In each of an instrument's two grating drives, an extension spring keeps a gear wheel pressed against one flank of its worm. One end hooks to the wheel, the other to the fixed housing. One part should serve as the anchor at both ends.

The wheel is bronze, 6 mm thick; the housing's wall is aluminium, 7 mm thick. Their facing surfaces are parallel and 27 mm apart, and the spring must run parallel to them. It is 6 mm across, of 0.6 mm wire. At 0.144 N/mm and 26.5 mm of stretch it pulls with 3.8 N at most.

The wheel swings through 41 degrees. A sensor's arm comes within 6 mm of the path of the wheel anchor's centre, and the anchor must also stay clear of the opposite face. Rooms are at 10 to 35 °C. With four in each instrument we need 1,200 a year.

With the hook halfway across the 27 mm gap, the same post fits both ends and the spring runs parallel to the faces. The groove is therefore centred 13.5 mm above the seat. It is 2 mm wide and 3 mm across at its root, so the 0.6 mm wire drops in and can't slide along the post.

The body is 5 mm in diameter, which stays 3.5 mm clear of the sensor's arm. It stands 19.5 mm high and leaves 7.5 mm to the opposite face. Below it a 4 mm shank presses into a hole reamed 0.03 mm smaller, and the shoulder sets the depth. The shank is 5.5 mm long with its lead-in, so it ends inside the 6 mm wheel.

The load is slight: 3.8 N x 13.5 mm = 51 N mm, or 8 MPa in the shank. I turn it from 303 stainless, which cuts freely and needs no coating.

The part in FreeCAD (millimetres):

```python
"""Spring post."""

import FreeCAD as App
import Part
from FreeCAD import Vector

GROOVE_Z = 13.5


def turned(outline):
    """A closed outline of radius and z, revolved about z."""
    points = [Vector(r, 0, z) for r, z in outline]
    face = Part.Face(Part.makePolygon(points + points[:1]))
    return face.revolve(Vector(0, 0, 0), Vector(0, 0, 1), 360)


SPRING_POST_OUTLINE = [(1.7, -5.5), (2, -5), (2, 0), (2.5, 0), (2.5, GROOVE_Z - 1), (1.5, GROOVE_Z - 1), (1.5, GROOVE_Z + 1), (2.5, GROOVE_Z + 1), (2.5, GROOVE_Z + 6)]

post = turned([(0, -5.5), *SPRING_POST_OUTLINE, (0, GROOVE_Z + 6)])

result = post
Part.show(result)
```
